The front of a portable card theatre is shut by two doors below and this leaf above. Raised over the top, it becomes a crest above the picture. Datum: middle of the body's foot; x across, y up, in mm.

- The body is 405 wide, with its top at y = 315.
- The doors' upper edges follow an arc of radius 317, from (0, 182) to (±202.5, 255). Leave 2 to 4 clear.
- Two hinges on the top edge, x = ±117.5: leaves 25 × 0.8, reaching 8.4 in, with two 2 × 8 screws each, 4.4 in and 16 apart.
- A latch pivot of 25.8 diameter turns in the leaf at (0, 210), in felt squeezed to 1.6. The latch's two plates are 9.6 apart and need 0.3 to 0.8 of play.
- A tug on the latch bends the leaf by 5,300 N mm at the pivot.
- 300 a year, indoors.

The latch plates decide the thickness: 9 mm birch plywood leaves them 0.6 mm of play. The same sheet gives a hinge screw, which goes 7 mm in, about 1 mm of cover over its point.

The lower edge is an arc of radius 314 mm on the doors' own centre, so the gap is 3 mm all along. The leaf is 56 mm deep at its ends and 130 mm in the middle, where the pivot needs room. The pivot hole is 25.8 + 2 × 1.6 = 29 mm, with 10.5 mm of wood below it at the back. Across the pivot's axis about 216 mm of board remains, and the tug stresses it to only 2 MPa.

A router cuts the hinge recesses and pilots from the back, then the outline and a 4 mm bevel from the front. The bevel cuts through the stain, so the curve shows as a pale line.

The part in FreeCAD (millimetres):

```python
"""Flap."""

import FreeCAD as App
import Part
from FreeCAD import Vector

WIDTH, HEIGHT = 405, 315
PLY = 9  # frames, leaves and inner latch plate
FLAP_END, FLAP_MIDDLE = 56, 130  # depth of the flap at its ends and in the middle
LEAF_BEVEL = 4
HINGE_T = 0.8  # leaf thickness
HINGE_K = 3.2  # knuckle diameter
HINGE_HX = [6.0, 6.0]  # each hole of a leaf: from the pin's axis
HINGE_HY = [-8, 8]  # each hole of a leaf: along the pin, from the middle
TOP_HINGE_X = 117.5
RECESS_L, RECESS_W, RECESS_R = 26, 9.5, 2  # in leaf and frame alike
RECESS_DEPTH = HINGE_T  # the hinge lies flush, which leaves the most wood for its screws
PILOT_D, PILOT_DEPTH = 1.4, 6
PIVOT_Y = 210
PIVOT_HOLE = 29  # in the flap, covered by the plates
FLAP_HINGES = [(x, HEIGHT) for x in (-TOP_HINGE_X, TOP_HINGE_X)]
PILOTS = [
    (hinge_x - y, hinge_y + HINGE_K / 2 - x)
    for hinge_x, hinge_y in FLAP_HINGES
    for x, y in zip(HINGE_HX, HINGE_HY)
]

recesses = []
for x, y in FLAP_HINGES:
    recess = Part.makeBox(
        RECESS_L, 2 * RECESS_W, RECESS_DEPTH, Vector(x - RECESS_L / 2, y - RECESS_W, 0)
    )
    upright = [e for e in recess.Edges if e.BoundBox.ZLength > RECESS_DEPTH / 2]
    recesses.append(recess.makeFillet(RECESS_R, upright))

pilots = [
    Part.makeCylinder(PILOT_D / 2, PILOT_DEPTH, Vector(x, y, RECESS_DEPTH))
    for x, y in PILOTS
]

left = Vector(-WIDTH / 2, HEIGHT - FLAP_END, 0)
right = Vector(WIDTH / 2, HEIGHT - FLAP_END, 0)
arc = Part.Arc(left, Vector(0, HEIGHT - FLAP_MIDDLE, 0), right).toShape()
sides = Part.makePolygon(
    [right, Vector(WIDTH / 2, HEIGHT, 0), Vector(-WIDTH / 2, HEIGHT, 0), left]
)
flap = Part.Face(Part.Wire([arc] + sides.Edges)).extrude(Vector(0, 0, PLY))
top_edges = [e for e in flap.Edges if e.BoundBox.ZMin > PLY / 2]
flap = flap.makeChamfer(LEAF_BEVEL, top_edges)
flap = flap.cut(Part.makeCylinder(PIVOT_HOLE / 2, PLY, Vector(0, PIVOT_Y, 0)))
for tool in recesses + pilots:
    flap = flap.cut(tool)

result = flap
Part.show(result)
```
